An outrunner motor needs the top of its spinning bell, which also carries the propeller. Heights are in mm from the top face of the upper bearing, on the shaft's axis.

1. The magnet ring, 60 outside, ends at -0.5. Its 57 bore is free for 3 below that.
2. The bearing's inner ring is 7.6 outside. The fixed post round the bearing is 17 across and ends at 0.
3. The windings are 48 across, reach up to -2 and need cooling air.
4. The shaft is 5.03 across from 0 to 6.5, with a 7 mm head above and a 0.3 fillet under the head.
5. The propeller's saddle sits at 6.5, with two 3.4 holes, each 9 from the axis.
6. Thrust is up to 39 N upward, torque 0.9 N·m, speed 5,200 rpm.
7. It works in spray and dust; 960 a year.

Everything here must run true to the shaft, so the cap is turned from 6061, with spigot, hollow and shaft bore cut in one chucking. Milling adds the vents and the threads.

A spigot of 56.94, 2 deep, centres the magnet ring for bonding. The 5 mm bore is 0.03 tight on the shaft, and thrust pulls the cap up against the shaft's head. Below, a land 7 across stands on the bearing's inner ring only; the 11 mm boss round it stays 0.5 off the rest of the bearing.

Two M3 threads take the propeller straight into the cap: 0.9 N·m at 9 mm is 50 N a screw, and none of it passes through the shaft. The metal is 4.5 thick there and thins to about 1 at the rim.

Six vents between radii of 11 and 27 leave spokes 6 wide. Two spokes lie in line with the screws, where the torque comes in. The ceiling clears the windings by 4.

The part in CadQuery (millimetres):

```python
"""Motor cap. z = 0 lies 20.5 below the top face of the upper bearing."""

import cadquery as cq

MOTOR_D = 60
MOTOR_TOP = 27
HUB_SCREW_Y = 9
YOKE_BORE = 57
RING_TOP = 20
CEILING = 22.5
SHAFT_D = 5
BEARING_W = 4
BEARING_Z = (-1.5, 16.5)
POST_TOP = BEARING_Z[1] + BEARING_W
SHAFT_EDGE = 0.3
BELL_BOSS_D, BELL_LAND_D, BELL_LAND = 11, 7, 0.5
VENTS = 6
VENT_R = (11, 27)
SPOKE = 6

r, spigot = MOTOR_D / 2, YOKE_BORE / 2 - 0.03
cap = (
    cq.Workplane("XZ")
    .polyline([(0, CEILING), (27.2, CEILING), (27.2, RING_TOP - 2), (spigot - 0.3, RING_TOP - 2), (spigot, RING_TOP - 1.7), (spigot, RING_TOP), (r, RING_TOP), (r, CEILING),
               (r - 1, CEILING + 1), (17, CEILING + 1.3), (12.5, MOTOR_TOP), (0, MOTOR_TOP)])
    .close()
    .revolve(360, (0, 0), (0, 1))
)
for d, z in ((BELL_BOSS_D, POST_TOP + BELL_LAND), (BELL_LAND_D, POST_TOP)):  # the boss stands on the upper bearing's inner ring only
    cap = cap.union(cq.Workplane("XY", origin=(0, 0, z)).circle(d / 2).extrude(CEILING - z))

cap = (
    cap.faces(">Z").workplane(origin=(0, 0, 0))
    .hole(SHAFT_D)
    .faces(">Z").edges(cq.selectors.RadiusNthSelector(0))
    .chamfer(SHAFT_EDGE)
    .faces(">Z").workplane(origin=(0, 0, 0))
    .pushPoints([(0, HUB_SCREW_Y), (0, -HUB_SCREW_Y)])
    .hole(3)
)

vents = (  # they cool the windings
    cq.Sketch()
    .circle(VENT_R[1])
    .circle(VENT_R[0], mode="s")
    .parray(MOTOR_D / 4, 0, 360, VENTS)
    .rect(MOTOR_D / 2, SPOKE, mode="s")
    .reset()
    .vertices()
    .fillet(2.2)
    .reset()
)
cap = cap.cut(
    cq.Workplane("XY", origin=(0, 0, CEILING))
    .placeSketch(vents)
    .extrude(MOTOR_TOP - CEILING)
    .rotate((0, 0, 0), (0, 0, 1), 90)
)

result = cap
```
